Behind the tinted visor of a serving robot's head sit two LED eyes. I need the part that holds them upright and gives a dark background, as guests can see in.

Datum is the neck's axis, on top of the flat plate that closes the head. The plate has M4 threads 35 either side, 10 ahead of the axis. The eye boards are 66 wide and 92 high, each with four M3 holes 56 x 82 apart. Their middles are 48 either side and 108 up, and their backs stand 43 ahead of the axis. A lead comes up behind and must get through to the front low on the robot's right, by way of a 25 mm grommet hole.

The head's shell, a ball of 154 mm inside radius centred 99 up, is lowered over everything afterwards; the round opening in its underside is 206 across. The boards are light. Production is 120 a year.

An angle of 2 mm 5052 does the job with one bend: an upright face for the boards and a foot for the two screws. It is laser-cut and painted black, so only the eyes show through the visor.

The boards stand on 10 mm standoffs pressed through the sheet, which leaves 8 mm in front. That puts the face 35 ahead of the axis. The foot runs 40 back from it, so the screws at 10 lie well clear of the bend and can be reached from above before the shell goes on.

The face is 172 wide and 162 high, a few millimetres beyond the boards at the top and sides, and still passes the shell's opening. Its top corners are rounded to 12 and stay more than 40 mm inside the ball. The grommet hole is 48 to the robot's right and 36 up, below the board, so the lead comes out next to that board's lower edge.

The model, in build123d:

```python
"""Eye bracket."""

from build123d import *

SIDES = (-1, 1)  # the robot faces -y: its right side, then its left
CLEAR = {3: 3.4, 4: 4.5, 5: 5.5, 6: 6.6, 8: 9}  # clearance holes
CLINCH_HOLE = {3: 4.2, 4: 5.4, 5: 6.4}  # for self-clinching standoffs and nuts
GROMMET_HOLE = 25
EYE_X = 48
EYE_H = 120
EYE_BOARD_DROP = 12
EYE_HOLES = [(sx * 28, sy * 41) for sx in SIDES for sy in SIDES]
FACE_Y, FACE_T, FACE_W, FACE_H, FACE_FOOT = -35, 2, 172, 162, 40  # black bracket behind the eyes
FACE_SCREWS = [(s * 35, -10) for s in SIDES]
EYE_LEAD_H = 36


def bent_strip(line, t):
    """The section of a sheet with square bends, inside radius one thickness, about its middle line."""
    points = [Vector(p) for p in line]
    ways = [(b - a).normalized() for a, b in zip(points, points[1:])]
    lefts = [Vector(-w.Y, w.X) * t / 2 for w in ways]
    shifts = [lefts[0], *(a + b for a, b in zip(lefts, lefts[1:])), lefts[-1]]
    with BuildSketch() as strip:
        Polygon(*[p - s for p, s in zip(points, shifts)], *[p + s for p, s in zip(points, shifts)][::-1], align=None)
        for p, s, a, b in zip(points[1:], shifts[1:], ways, ways[1:]):
            inward = s * a.cross(b).Z
            fillet(strip.vertices().sort_by_distance(p + inward)[0], t)
            fillet(strip.vertices().sort_by_distance(p - inward)[0], 2 * t)
    return strip.sketch


def face_plane(ahead=0):
    """The front of the eye bracket, in the head plate's frame; y is the height."""
    return Plane.XZ.offset(-FACE_Y + ahead)


middle = FACE_Y + FACE_T / 2
with BuildPart() as bracket:
    with BuildSketch(Plane.YZ):
        add(bent_strip([(FACE_Y + FACE_FOOT, FACE_T / 2), (middle, FACE_T / 2), (middle, FACE_H)], FACE_T))
    extrude(amount=FACE_W / 2, both=True)
    fillet(bracket.edges().filter_by(Axis.Y).group_by(Axis.Z)[-1], 12)
    with Locations(*FACE_SCREWS):
        Hole(CLEAR[4] / 2)
    with BuildSketch(face_plane()):
        with Locations(*[(s * EYE_X + x, EYE_H - EYE_BOARD_DROP + y) for s in SIDES for x, y in EYE_HOLES]):
            Circle(CLINCH_HOLE[3] / 2)
        with Locations((-EYE_X, EYE_LEAD_H)):  # for the eyes' lead
            Circle(GROMMET_HOLE / 2)
    extrude(amount=-FACE_T, mode=Mode.SUBTRACT)

result = bracket.part
```
